When its tendon lets go, each finger of a test hand must straighten by itself. Design the torsion spring for the knuckle.

It sits round a 5.6 mm arbor in a pocket 9 mm in diameter and 7.5 mm wide. With the finger straight its two legs point in opposite directions along the finger, one in each link. Each lies in a slot 1.5 mm high and 9 mm long.

We want at least 20 N mm with the finger straight, to open the whole finger and draw its line home. After 70° of bending, which winds the spring further, stay under 50 N mm, so that it takes little from the grip. The finger bends slowly, a few thousand times in all, in a dry room. Forty a year.

Torque is needed already at the straight position, so the spring goes in wound by 100°. I use 0.7 mm spring steel wire. Once fitted, the coil is 7.9 mm outside and has eight turns.

The spring can't be coiled to that fitted shape: it would give no torque with the finger straight, and only 16 N mm at 70°. So the model shows its free shape, to which it is made: 7.72 turns at a pitch of 0.78 mm, 8.2 mm outside, with the legs 80° apart.

Its rate is 206,000 × 0.7⁴ / (64 × 7.2 × 8) = 13.4 N mm per radian. That gives 23 N mm when straight and 40 N mm at 70°. Wire of 0.6 mm would give only about half of that.

At 40 N mm the bending stress is 32 × 40 / (π × 0.7³) = 1,190 MPa, or about 1,280 with the coil's curvature, which spring wire of this size carries.

Once fitted, the inside is 6.5 mm. It shrinks as the coil winds up, but stays clear of the arbor. The fitted pitch of 0.75 mm leaves a little air between the turns, so they don't bind. The body is 6.7 mm wide, within the pocket. Both legs are straight and 8 mm long, so they need no forming.

The model, in CadQuery:

```python
"""Knuckle spring in its free shape, to which it is coiled. Fitted with the finger straight, it is wound by 100 degrees."""

import math
import cadquery as cq

TORSION_WIRE = {"knuckle": 0.7, "middle joint": 0.6, "end joint": 0.6}  # 23 and 12 N mm when straight; 1280 MPa at most in a fist
TORSION_D = 7.9  # fitted, with the finger straight, as are the turns and the pitch
TORSION_TURNS = 8
TORSION_PITCH = 0.75
TORSION_LEG = 8
TORSION_Y = 4.1
TORSION_PRELOAD = 100  # degrees, from the free shape to the fitted one


def torsion_r(joint):
    return (TORSION_D - TORSION_WIRE[joint]) / 2


joint = "knuckle"

free_turns = TORSION_TURNS - TORSION_PRELOAD / 360
growth = TORSION_TURNS / free_turns  # the same wire and width in fewer turns
height, radius, pitch = TORSION_TURNS * TORSION_PITCH, growth * torsion_r(joint), growth * TORSION_PITCH
way = cq.Vector(2 * math.pi * radius, -pitch, 0).normalized()
start = cq.Vector(0, TORSION_Y, -radius)
end = cq.Vector(0, TORSION_Y - height, -radius)  # before its turn by the preload
first_leg = cq.Edge.makeLine(start - way * TORSION_LEG, start)
last_leg = cq.Edge.makeLine(end, end + way * TORSION_LEG).rotate(cq.Vector(0, 0, 0), cq.Vector(0, 1, 0), TORSION_PRELOAD)
coil = cq.Location(cq.Plane(origin=(0, TORSION_Y, 0), xDir=(0, 0, -1), normal=(0, -1, 0)))
turns = [
    cq.Wire.makeHelix(pitch, min(1, free_turns - k) * pitch, radius, center=cq.Vector(0, 0, k * pitch)).moved(coil).Edges()[0]
    for k in range(TORSION_TURNS)
]  # the last is cut short
path = cq.Wire.assembleEdges([first_leg, *turns, last_leg])

spring = (
    cq.Workplane(cq.Plane(origin=start - way * TORSION_LEG, normal=way))
    .circle(TORSION_WIRE[joint] / 2)
    .sweep(cq.Workplane(obj=path), transition="transformed")
)

result = spring
```
